Two of these go under the front of a drone's battery lid, 120 a year. Each anchors a 2.5 mm cord that holds the open lid in the wind, with about 10 N in a gust, and centres the shut lid in its hatch. Take the hatch's centre and the deck's top as datum. The hatch is 174 mm in radius, in a 2 mm deck. The piece sits 106 mm to the side. There the lid's underside is flat across and falls forward at 13 degrees, and lies 25.9 mm above the deck at 108 mm ahead of the centre. The cord ends in a 6 mm knot; its other end is fixed 95 mm ahead of the centre, 12 mm below the deck's top. The lid's hinge lies 220 mm behind the centre, 3 mm below the deck's top, and the lid opens 100 degrees, so the taut cord pulls the eye towards the hinge and away from the lid.

One piece can do both jobs, because the hatch's edge passes close to where the cord wants its anchor. I print it in PA12: the sloping pad, peg and eye then need no assembly, and 120 a year are too few for a mould.

The pad is 16 mm wide, 3 mm thick and about 53 mm long, so the glue is loaded over a long strip when the cord pulls. The cord passes a 3 mm hole in a 9 mm wide block, and its knot seats against the front face.

The peg is 8 mm thick and stands 132 mm ahead of the centre, where it clears the hatch's edge by 0.6 mm. It reaches 7 mm below the deck's top. Its last 4 mm are coned down to 3 mm, so a lid that comes down a little off still finds the hatch.

The model, in CadQuery:

```python
"""Stay eye. The deck's top is z = 609, the hatch's centre y = 0 with the front at -y, and the piece's own middle x = 0."""

import math
import cadquery as cq

SHELL_WALL = 2
DECK_Z = 609
HATCH_R = 174
LID_TOP = 657
LID_CREASE = -21
LID_SLOPE = 13
LID_PEG_D, LID_PEG_TIP, LID_PEG_PLAY = 8, DECK_Z - 7, 0.6  # two pegs centre the shut lid in the hatch
STAY_X = 106
STAY_HOLE = 3
STAY_EYE = (-108, 627)
BOND = 0.1  # glue line on the formed shells


def lid_roof(y):
    """The height of the lid's front slope."""
    return LID_TOP + (y - LID_CREASE) * math.tan(math.radians(LID_SLOPE))


# bonded under the lid's front slope, with the peg that enters the hatch
y, z = STAY_EYE
under = lambda u, below=0: (u, lid_roof(u) - (SHELL_WALL + BOND) / math.cos(math.radians(LID_SLOPE)) - below)
r = LID_PEG_D / 2
peg_y = -math.sqrt((HATCH_R - LID_PEG_PLAY - r) ** 2 - STAY_X ** 2)
peg_top = under(peg_y, 1.5)[1]

plate = (
    cq.Workplane("YZ", origin=(-8, 0, 0))
    .polyline([under(peg_y - r - 1), under(peg_y - r - 1, 3), under(y + 24, 3), under(y + 24)])
    .close()
    .extrude(16)
)
peg = (
    cq.Workplane("XZ", origin=(0, peg_y, 0))
    .polyline([(0, LID_PEG_TIP), (r - 2.5, LID_PEG_TIP), (r, LID_PEG_TIP + 4), (r, peg_top), (0, peg_top)])
    .close()
    .revolve(360, (0, 0, 0), (0, 1, 0))
)
lug = (
    cq.Workplane("YZ", origin=(-4.5, 0, 0))
    .polyline([under(y), (y, z - 4), (y + 9, z - 4), under(y + 20, 1), under(y + 20)])
    .close()
    .extrude(9)
    .faces("<Z").edges("<Y").fillet(1)
    .faces("<Z").edges(">Y").fillet(3)
)
hole = cq.Workplane("XZ", origin=(0, y, z)).circle(STAY_HOLE / 2).extrude(-24)

eye = plate.union(peg).union(lug).cut(hole)

result = eye
```
